A pool robot climbs tiled walls on finned brush rollers, and plastic fins slip on wet tile. Each half roller therefore gets a ring that grips. It sits on a plain tube of 44 mm diameter, in a space 24 mm wide between two finned sleeves whose tips reach 41 mm from the axis. Under water the robot weighs about 4 N, drag adds about 3.5 N, and jet and suction press it on the wall with about 20 N, shared by four rings and the tracks. The ring must touch the tile before the fins do, turn with the tube at 69 rpm and come off by hand when worn. It lives in chlorinated water and dries out between uses. Yearly need: 48,000.

Holding 7.5 N on a wall with 20 N of pressure takes a friction coefficient of 0.38. PVA foam is soft when wet and lies down on tile and joints; whether it reaches that figure has to be tested. It is raised in a shut mould, which gives the finished ring.

The outside of the fitted ring stands 0.5 mm beyond the fins, at 41.5 mm in radius, so that the foam touches first and the fins still brush. More height would lift them off the wall. The tube spreads the ring, so its free outside is only 41.1 mm in radius, which becomes about √(41.1² + 22² − 21.3²) = 41.5 mm on the tube. A ring moulded at 41.5 mm would spread to about 41.9 mm, which is 0.9 mm beyond the fins.

The bore is 42.6 mm on a 44 mm tube. This stretch of 3% is meant to turn the ring with the tube without glue. A quarter of the 7.5 N is 1.9 N at the tile, for which the bore must pass 1.9 × 41.5 / 22 = 3.6 N; whether wet foam does so on a smooth tube has to be tested. Once the half roller is out and its outer sleeve is off, the ring can be pulled off by hand. All sizes are those of the wet foam: PVA shrinks and hardens as it dries, by more than this 3%, so a ring made to them dry would swell loose in the pool. Whether it dries on the tube without splitting has to be tested too. At 24 mm wide it fills the space, so the sleeves hold it sideways. The outer edges are rounded to 3 mm.

The model, in build123d:

```python
"""Climbing ring."""

import math
from build123d import *

TRACK_PITCH = 10
TRACK_BAND = 3
TRACK_LUG = 4.5
ROLLER_TEETH, PULLEY_TEETH = 22, 16
ROLLER_R, PULLEY_R = (n * TRACK_PITCH / math.tau for n in (ROLLER_TEETH, PULLEY_TEETH))
TREAD = TRACK_BAND / 2 + TRACK_LUG  # from the pitch line to the floor
ROLLER_Z = ROLLER_R + TREAD
TUBE_D = 44
RING_W = 24


def outline(corners):
    """A flat face through corners (u, v), rounded where a radius follows."""
    with BuildSketch() as sketch:
        Polygon(*[c[:2] for c in corners], align=None)
        for u, v, r in (c for c in corners if len(c) > 2 and c[2] > 0):
            fillet(sketch.vertices().sort_by_distance((u, v, 0))[0], r)
    return sketch.face()


def turned(corners):
    """Corners (r, z) revolved about z."""
    return Solid.revolve(Plane.XZ * outline(corners), 360, Axis.Z)


with BuildPart() as ring:
    # drawn free; the tube spreads its outside from 0.1 to 0.5 beyond the fins
    add(turned([(TUBE_D / 2 - 0.7, 0), (ROLLER_Z + 0.1, 0, 3), (ROLLER_Z + 0.1, RING_W, 3), (TUBE_D / 2 - 0.7, RING_W)]))

result = ring.part
```
